- Holds a satellite and compass puck, 54 mm across and 30 g, above a drone's avionics.
- Datum: the upper face of a 2 mm shelf, on the mast's axis; y forward.
- Shelf: a 3.4 mm hole on the axis for an M3 screw from below, and a 3.1 mm hole at y = 6.5 that sets the heading.
- Puck: a socket 8.1 mm in bore and 8 mm deep, with a flat 3.05 mm forward of its axis. It is glued on.
- Leads cross under the puck up to 45 mm above the shelf. Keep its underside at least 55 mm up.
- A canopy roof is 110 mm above the shelf; the puck adds 11 mm to the mast.
- Nothing magnetic. Constant vibration from the rotors.
- 10 a year.

A compass needs height, a fixed heading and nothing magnetic near it. Turned 6061-T6 gives all three in a slim round part, and one milling cut adds the flat.

The mast is 64 mm tall. That lifts the puck clear of the leads, and with the puck's 11 mm it still leaves 35 mm under the roof. The stem is 8 mm across to suit the socket.

Vibration works on the foot, so this spreads to 20 mm and is 4 mm thick at its rim. A 45° cone leads from there into the stem instead of a sharp corner. One M3 thread, 7 mm deep from below, draws the foot down on the shelf.

A single screw would let the mast turn. A 2.98 mm seat, 6.5 mm forward of the axis, takes a pressed 3 mm dowel that enters the shelf. At the top a flat 3 mm from the axis and 9 mm long matches the socket's, so the puck can only go on facing forward.

The model, in CadQuery:

```python
"""Mast."""

import cadquery as cq

DOWEL_SEAT = 2.98
DOWEL_L = 6
DOWEL_PROUD = 2
MAST_D = 8
MAST_H = 64
MAST_FOOT, MAST_FOOT_H, MAST_EDGE, MAST_THREAD = 20, 4, 0.5, 7
MAST_DOWEL, MAST_FLAT, MAST_FLAT_L = 6.5, 3, 9  # dowel and flat give the compass its heading

r, foot = MAST_D / 2, MAST_FOOT / 2
mast = (
    cq.Workplane("XZ")
    .polyline([
        (0, 0),
        (foot, 0),
        (foot, MAST_FOOT_H),
        (r, MAST_FOOT_H + foot - r),
        (r, MAST_H - MAST_EDGE),
        (r - MAST_EDGE, MAST_H),
        (0, MAST_H),
    ])
    .close()
    .revolve(360, (0, 0), (0, 1))
)
mast = (
    mast
    .cut(cq.Workplane("XY").circle(1.5).extrude(MAST_THREAD))
    .cut(cq.Workplane("XY").circle(1.25).extrude(MAST_THREAD + 2))
    .cut(cq.Workplane("XY").center(0, MAST_DOWEL).circle(DOWEL_SEAT / 2).extrude(DOWEL_L - DOWEL_PROUD + 0.5))
)
flat = (
    cq.Workplane("XY", origin=(0, MAST_FLAT + r, MAST_H - MAST_FLAT_L))
    .box(MAST_D, MAST_D, MAST_FLAT_L, centered=(True, True, False))
)

result = mast.cut(flat)
```
